- Purpose: body of the socket through which a plug-in power supply feeds a switch's board. The supply is pushed in blind from the rear; the supplier adds the contacts.
- Current: up to 33 A at 12 V.
- Datum: board top z = 0, middle of the supply x = 0, supply's front face y = 0, with y running rearward.
- The supply's card edge is 32 mm wide and 1.6 mm thick, its middle at z 6. It reaches forward to y −11.
- In its bay the supply can shift 0.3 mm to either side and lift by 0.9 mm. The card must still enter.
- A supply put in upside down has its card at z 0.6 and must be stopped.
- Room, partly beyond the board's edge at y −8: 45 mm wide, from y −20 to −2.
- Two a switch, 6,000 a year.

Blind mating decides the shape. The slot, 32.8 x 2 mm, gives the card 0.4 mm of play at each side and 0.2 mm above and below. That alone wouldn't catch a supply lifted by 0.9 mm, so a 0.8 mm chamfer round the mouth widens the catch to 1.0 mm up and down and 1.2 mm sideways.

The slot is 9 mm deep and the card enters by 8 mm, since the socket's mouth stands 3 mm from the supply. The card therefore never bottoms, and a stop on the chassis floor takes the push.

Below the slot the body is solid down to the board. An inverted card runs into that face.

The body is 38 x 16 x 10 mm. It is bought as a right-angle card-edge socket rated at 40 A, above the 33 A needed, moulded in glass-filled PBT for stiffness and heat.

CAD program (CadQuery, mm):

```python
"""Supply socket. Stands on the board, its slot open toward +y.

y = 0 is the middle of the body here, which is y -11 from the brief's datum; x and z are the brief's.
"""

import cadquery as cq

BOARD_Z, BOARD_T = 15.4, 2.4
BOARD_TOP = BOARD_Z + BOARD_T
CARD_Z = BOARD_TOP + 6
CARD_W = 32
CARD_T = 1.6
CARD_FUNNEL = 0.8  # in the socket's mouth
ON_FACE = (True, True, False)

size = (38, 16, 10)
slot = (CARD_W + 0.8, 9, CARD_T + 0.4)
z = CARD_Z - BOARD_TOP
funnel = CARD_FUNNEL

mouth = cq.selectors.BoxSelector(
    (-slot[0] / 2 - 1, size[1] / 2 - 1, z - slot[2]),
    (slot[0] / 2 + 1, size[1] / 2 + 1, z + slot[2]),
)

socket = (
    cq.Workplane("XY")
    .box(*size, centered=ON_FACE)
    .cut(
        cq.Workplane("XY", origin=(0, size[1] / 2 - slot[1], z))
        .box(*slot, centered=(True, False, True))
    )
    .edges(mouth)
    .chamfer(funnel)
)

result = socket
```
